Long cover over the ball screw on a punch press's moving beam. Datum: the screw's axis; y points back, z up.
- Beam: flat top at z −54, from y −190 to 70.
- End plates 2,320 mm apart hold the cover by M8 screws at y −93, z −24 and y 101, z 41.
- Screw supports inside: 106 mm wide up to z 22, 64 wide up to z 32.
- A nut bracket travels inside: 100 wide up to z 22, then tapering to 68 at z 38. Its foot leaves backward between z −49 and −29.
- A grease distributor stands on the beam inside: 80 mm long, its middle 135 mm left of the beam's, from y −87 to −57 and up to z −30.
- An energy chain's end is screwed with M5 to the cover's back, at y 110, z 23, 330 mm right of the middle. Its hoses enter 520 mm right, at z 16.
- The frame passes above at z 66.
- Keep scale off the screw, and keep weight low.
- 60 a year.

The same section is needed over 2,320 mm, with screw fixings only at its ends. An extrusion gives both: two ports with 6.8 mm bores run its whole length and are simply tapped M8 at the ends. Aluminium 6063 keeps the moving beam light, and anodising protects it.

The front edge stands on the beam. From there the cover rises, slopes back and runs level at z 50, 16 mm below the frame. The back wall stops at z −17, which leaves 12 mm over the nut bracket's foot.

Walls are 4 mm, but the back is 8. It carries the chain's M5 thread and stiffens the free rear edge between the end plates. Further right is a 26 mm hole for the hoses. Nine shallow flutes, 1.5 mm deep, run along the outside.

Two places are tight. The bracket's upper front corner passes the slope with only about 1 mm, and the front port clears the grease distributor by only 0.5 mm, so straightness and both gaps must be checked on the first cover.

The part in CadQuery (millimetres):

```python
"""Ribbed cover, in the machine's coordinates: the screw's axis lies at y 1000, z 1189."""

import cadquery as cq

UP = (0, 0, 1)
COARSE = {5: 0.8, 8: 1.25}
BEAM_HALF = 1160
BEAM_Z = (955, 1135)
END_PLATE = 10
RIBBED_COVER = [(898, BEAM_Z[1]), (898, 1208), (985, 1239), (1110, 1239), (1110, 1172)]
RIBBED_COVER_PORTS = [(907, 1165), (1101, 1230)]
COVER_PASS = (520, 1205)
X_LOOP_X = 330


def along_x(points, d):
    """Round bars over the full length of the cover."""
    return cq.Workplane("YZ").pushPoints(points).circle(d / 2).extrude(BEAM_HALF, both=True)


wall = 4
foot, knee, ridge, back, lip = RIBBED_COVER
inner = [(lip[0] - 2 * wall, lip[1]), (back[0] - 2 * wall, back[1] - wall), (ridge[0] + 0.7, ridge[1] - wall), (knee[0] + wall, knee[1] - 2.8), (foot[0] + wall, foot[1])]
flats = [(cq.Vector(*a), cq.Vector(*b) - cq.Vector(*a)) for a, b in ((foot, knee), (knee, ridge), (ridge, back))]
flutes = [start + along * (k / 4) + cq.Vector(UP).cross(along).normalized() * 5 for start, along in flats for k in range(1, 4)]

knee_edge, ridge_edge, back_edge = [cq.selectors.NearestToPointSelector((0, y, z)) for y, z in (knee, ridge, back)]
cover = (
    cq.Workplane("YZ")
    .polyline(RIBBED_COVER + inner)
    .close()
    .extrude(BEAM_HALF, both=True)
    .edges(knee_edge + ridge_edge + back_edge)
    .fillet(4)
    .cut(along_x([(p.x, p.y) for p in flutes], 13))
    .union(along_x(RIBBED_COVER_PORTS, 16))
    .cut(along_x(RIBBED_COVER_PORTS, 6.8))
)

# M8 x 25 screws through the end plates
end_taps = (
    cq.Workplane("YZ", origin=(BEAM_HALF + END_PLATE, 0, 0))
    .pushPoints(RIBBED_COVER_PORTS)
    .circle(8 / 2)
    .extrude(-(25 + 3 * COARSE[8]))
)
cover = cover.cut(end_taps).cut(end_taps.mirror("YZ"))

# M5 x 16 screw of the energy chain's end
clamp_tap = (
    cq.Workplane("XZ", origin=(X_LOOP_X, back[0] + 8, 1212))
    .circle(5 / 2)
    .extrude(16 + COARSE[5])
)
cover_pass = (
    cq.Workplane("XZ", origin=(COVER_PASS[0], back[0], COVER_PASS[1]))
    .circle(26 / 2)
    .extrude(10, both=True)
)

result = cover.cut(clamp_tap).cut(cover_pass)
```
